Air hoses run along the outside of a robot's wrist to its gripper. This part holds them there, so that a tug doesn't reach their fittings, and carries two small vacuum units.

Datum: tilt axis; y toward the elbow, z up, all in one plane.
- It stands on two M3 screws at (52, ±27.5), on 8 mm spacers over a plastic cover that rises to 1 mm below it.
- Vacuum units: 34 × 18 × 8 mm, long side along y, centres at (22, 21) and (22, −23). Each has two through holes for M3, at (−9, 6) and (9, −6) from its centre. They must come off from outside.
- Cable ties, 2.5 mm wide, hold a Ø27 hose coil at (68, −10) and two 4 mm hoses at (95.5, 29.3). At the ties, coil and hoses run along the line through both, which rises at 55° from y toward z.
- Allow for a 50 N tug at either tie, in any direction.
- 2,500 a year.

Everything lies in one plane, so a flat sheet will do: 2 mm DC01, laser cut, tapped and painted.

Toward the front the plate splits into two prongs, one under each vacuum unit. Four M3 threads in the sheet take the units' screws from outside; 2 mm gives four turns, enough for units this light.

Toward the elbow it narrows to a tongue that reaches the far tie. At each tie two slots leave a bar 7 mm wide between them. The tie passes round the bar and can't slide off.

The worst tug is 50 N square to the plate at the far tie, 43.5 mm beyond the screws. There the sheet is 68 mm wide less two 3.4 mm holes, so it bends at 50 × 43.5 / 41 = 53 MPa on average. Near the upper screw it may be twice that, still below the steel's yield. The plate can tip a little on its spacers, until it rests on the cover.

The part in build123d (millimetres):

```python
"""Hose plate. The brief's y and z are x and y here; z = 0 is the outer face, and z runs inward, toward the cover."""

import math
from collections import namedtuple
from build123d import *

Flat = namedtuple("Flat", "way level size at rise inner", defaults=((0, 0), 4, 0))  # size: a diameter, or width, height and corner radius
Seat = namedtuple("Seat", "way level d depth at inner lead", defaults=((0, 0), None, 0.5))  # inner: the opening in its floor; None if it has no floor
Stub = namedtuple("Stub", "way level d length clear lead", defaults=(0.5,))  # clear: the diameter that is cut free round it
Holes = namedtuple("Holes", "way level points d depth kind through sink", defaults=("drill", True, None))  # sink: a counterbore's diameter and depth
Mark = namedtuple("Mark", "way level start end")  # a V groove that runs out over an edge; two of them meet when an axis stands at its zero


def polar(r, angle, at=(0, 0)):
    return at[0] + r * math.cos(math.radians(angle)), at[1] + r * math.sin(math.radians(angle))


def both_v(*points):
    return tuple((u, s * v) for u, v in points for s in (-1, 1))


def sign(way):
    return -1 if way[0] == "-" else 1


def spot(way, level, at=(0, 0)):
    u, v = at
    return Vector({"X": (level, u, v), "Y": (u, level, v), "Z": (u, v, level)}[way[-1]])


def toward(way):
    return spot(way, sign(way))


def across(way, level):
    """The sketch plane square to an axis."""
    return {"X": Plane.YZ.offset(level), "Y": Plane.XZ.offset(-level), "Z": Plane.XY.offset(level)}[way[-1]]


def facing(way, level, at=(0, 0)):
    """A place on a face, with its z pointing out of that face."""
    return Plane(spot(way, level, at), across(way, 0).x_dir, toward(way)).location


PITCH = {2.5: 0.45, 3: 0.5, 4: 0.7, 5: 0.8, 6: 1.0, 10: 1.0}
CLEAR = {2.5: 2.9, 3: 3.4, 4: 4.5, 5: 5.5, 6: 6.6}
MARK_DEPTH = 0.8
VACUUM_HOLES = ((-9, 6), (9, -6))
WRIST_COVER_REAR = both_v((52, 27.5))
TIE_BAR = (7, 2)
TIE_STRAP = (2.5, 1)
VACUUM_LENGTH = 34
VACUUM_POINTS = ((22, 21), (22, -23))
HOSE_SHEET = TIE_BAR[1]
HOSE_LEAN = 55
COIL_BAR_AT = (68, -10)
HOSE_BARS = COIL_BAR_AT, polar(48, HOSE_LEAN, COIL_BAR_AT)
VACUUM_SCREWS = tuple((y + u, z + v) for y, z in VACUUM_POINTS for u, v in VACUUM_HOLES)


def outline(size, *points):
    """Circles of a diameter, or rounded rectangles of width, height and corner radius."""
    with BuildSketch() as sketch:
        with Locations(*(points or [(0, 0)])):
            if not isinstance(size, tuple):
                Circle(size / 2)
            elif len(size) == 3:
                RectangleRounded(*size)
            else:
                Rectangle(*size)
    return sketch.sketch


def groove(start, end, width):
    with BuildSketch() as sketch:
        SlotCenterPoint((Vector(start) + Vector(end)) / 2, end, width)
    return sketch.sketch


def pad(axis, sketch, start, end, draft=0, mode=Mode.ADD):
    """Extrudes a sketch along an axis from one level to another; with draft it narrows on the way."""
    plane = across(axis, start)
    prism = extrude([f if f.normal_at().Z > 0 else f.mirror(Plane.XY) for f in sketch.faces()], abs(end - start), (0, 0, 1), taper=draft, mode=Mode.PRIVATE)
    add(plane * (prism if plane.z_dir.dot(spot(axis, end - start)) > 0 else prism.mirror(Plane.XY)), mode=mode)


def pocket(axis, sketch, start, end, draft=0):
    pad(axis, sketch, start, end, draft, Mode.SUBTRACT)


def turned(profile):
    """A solid of revolution about z from (radius, z) corners."""
    with BuildPart() as part:
        with BuildSketch(Plane.XZ):
            Polygon(*dict.fromkeys(profile), align=None)
        revolve(axis=Axis.Z)
    return part.part


def drill_size(holes):
    return {"tap": holes.d - PITCH.get(holes.d, 0), "ream": round(holes.d - 0.2, 1)}.get(holes.kind, holes.d)


def full_depth(holes):
    """How deep a hole has its full size: a through hole runs out past the wall."""
    return holes.depth + holes.through * (2 * PITCH[holes.d] if holes.kind == "tap" else 0.5)


def drill_depth(holes):
    return full_depth(holes) + {"tap": 1.5 * PITCH.get(holes.d, 0) + 0.1, "ream": 0.7}.get(holes.kind, 0)


def hole_shape(holes):
    r, core, full, deep = holes.d / 2, drill_size(holes) / 2, full_depth(holes), drill_depth(holes)
    mouth = [(r + 0.3, 0), (r, -0.3)] if holes.kind == "ream" else [(r, 0)]
    if holes.sink:
        mouth = [(holes.sink[0] / 2, 0), (holes.sink[0] / 2, -holes.sink[1]), (r, -holes.sink[1])]
    return turned([(0, 0), *mouth, (r, -full), (core, -full), (core, -deep), (0, -deep - core * math.tan(math.radians(20)))])


def machine(*features, on=Location()):
    """Cuts faces, seats, stubs, marks and holes into the part that is being built."""
    for f in features:
        s = sign(f.way)
        if isinstance(f, Flat):
            area = outline(f.size, f.at)
            pocket(f.way, area - outline(f.inner, f.at) if f.inner else area, f.level, f.level + s * f.rise)
        elif isinstance(f, Seat):
            r = f.d / 2
            add(facing(f.way, f.level, f.at) * turned([(0, 0), (r + f.lead, 0), (r, -f.lead), (r, -f.depth), (0, -f.depth)]), mode=Mode.SUBTRACT)
        elif isinstance(f, Stub):
            r = f.d / 2
            add(facing(f.way, f.level) * turned([(r - f.lead, 0), (f.clear / 2, 0), (f.clear / 2, -f.length), (r, -f.length), (r, -f.lead)]), mode=Mode.SUBTRACT)
        elif isinstance(f, Mark):
            pocket(f.way, groove(f.start, f.end, 2 * MARK_DEPTH + 1), f.level + s * 0.5, f.level - s * (MARK_DEPTH - 0.05), 45)
        else:
            shape = hole_shape(f)
            add([on * facing(f.way, f.level, p) * shape for p in f.points], mode=Mode.SUBTRACT)


Plate = namedtuple("Plate", "blank thickness holes")  # the blank is laser cut; the holes are drilled and tapped


def hose_blank():
    """A prong under each vacuum unit, and behind them two pairs of slots for ties."""
    front, half = VACUUM_POINTS[0][0] - VACUUM_LENGTH / 2 + 3, 34
    with BuildSketch() as sketch:
        Polygon((front, -half), (63, -half), (108, 30), (93, 41), (82, half), (front, half), (front, 11), (46, 11), (46, -13), (front, -13), align=None)
        fillet(sketch.vertices(), 4)
        add(outline(CLEAR[3], *WRIST_COVER_REAR), mode=Mode.SUBTRACT)
        with Locations(*(polar(side * (TIE_BAR[0] / 2 + 1), HOSE_LEAN + 90, at) for at in HOSE_BARS for side in (-1, 1))):
            SlotCenterToCenter(TIE_STRAP[0] + 0.5, 2, HOSE_LEAN, mode=Mode.SUBTRACT)
    return sketch.sketch


HOSE_PLATE = Plate(hose_blank, HOSE_SHEET, [Holes("+Z", HOSE_SHEET, VACUUM_SCREWS, 3, HOSE_SHEET, "tap")])
p = HOSE_PLATE

with BuildPart() as part:
    extrude(p.blank(), p.thickness)
    machine(*p.holes)

result = part.part
```
